The moving end of a cable chain has to be carried along by a robot's saddle, beyond the saddle's edge.

Measured from the first of two M6 threads in the saddle's top, along one line:

- second M6 thread at 25 mm, saddle's edge at 38 mm;
- the chain's end tongue, 90 mm wide and centred at 95 mm, with 5.5 mm holes at 65 and 125 mm. The tongue is 6 mm thick, its upper face is level with the saddle's top, and its screws come from below.

Free width is 30 mm either side of the line. Chain and cables weigh about 3 kg. In normal running they are accelerated at 7 m/s² across the line; at a crash stop it is 90 m/s², or 270 N. The place is dry apart from oil mist. We need 300 a year.

Since the tongue's upper face is level with the saddle's top, a flat plate can lie on both and needs no bend. I cut it by laser from 5 mm DC01, 50 x 152 mm, and zinc plate it.

The crash stop is the load that counts. 270 N at the middle of the tongue acts 70 mm from the nearer saddle screw: 19 N m in the plane of the plate. A 50 mm width takes that at about 9 MPa. The two M6 are only 25 mm apart and feel up to 1 kN each, which their clamping friction can hold.

The chain's screws come from below, so the plate itself has M5 threads for them, one diameter deep. That saves two nuts on top. Towards the saddle the holes are plain 6.6 mm clearance. The plate ends level with the chain's far side.

CAD program (CadQuery, mm):

```python
"""Chain arm. The first M6 thread is at x = 78, y = 165, and the line runs from it along +y; z = 0 is the saddle's top."""

import cadquery as cq


def shifted(points, u, v):
    return [(a + u, b + v) for a, b in points]


TRAVERSE_AT = 562  # the saddle's place along its traverse, from the same zero as CHAIN_X
CLEARANCE = {3: 3.4, 4: 4.5, 5: 5.5, 6: 6.6, 8: 9, 10: 11, 16: 18, 20: 22}
TONGUE_L = 26
TRAVERSE_CHAIN = dict(width=90, depth=36, radius=125, pitch=50, fixed=400, moving=650, holes=60, screw=5)
CHAIN_X, CHAIN_Y = 1303, 260  # the centre of the traverse chain's bend
ARM_PLATE_X, ARM_PLATE_W, ARM_PLATE_T = 78, 50, 5  # the traverse chain's moving end
ARM_PLATE_SCREWS = [(ARM_PLATE_X, 165), (ARM_PLATE_X, 190)]


def tongue_holes(chain, end):
    """The screws of a chain's "fixed" or "moving" end: along its leg, across it."""
    return [(-chain[end] - TONGUE_L / 2, s * chain["holes"] / 2) for s in (-1, 1)]


CHAIN_END_HOLES = shifted(tongue_holes(TRAVERSE_CHAIN, "moving"), CHAIN_X - TRAVERSE_AT, CHAIN_Y)

arm = (
    cq.Workplane("XY")
    .moveTo(ARM_PLATE_X, (153 + CHAIN_Y + 45) / 2)
    .rect(ARM_PLATE_W, CHAIN_Y + 45 - 153)
    .extrude(ARM_PLATE_T)
    .edges("|Z")
    .fillet(4)
    .faces(">Z")
    .workplane(origin=(0, 0, ARM_PLATE_T))
    .pushPoints(ARM_PLATE_SCREWS)
    .hole(CLEARANCE[6])
    .faces(">Z")
    .workplane(origin=(0, 0, ARM_PLATE_T))
    .pushPoints(CHAIN_END_HOLES)
    .hole(5)
)

result = arm
```
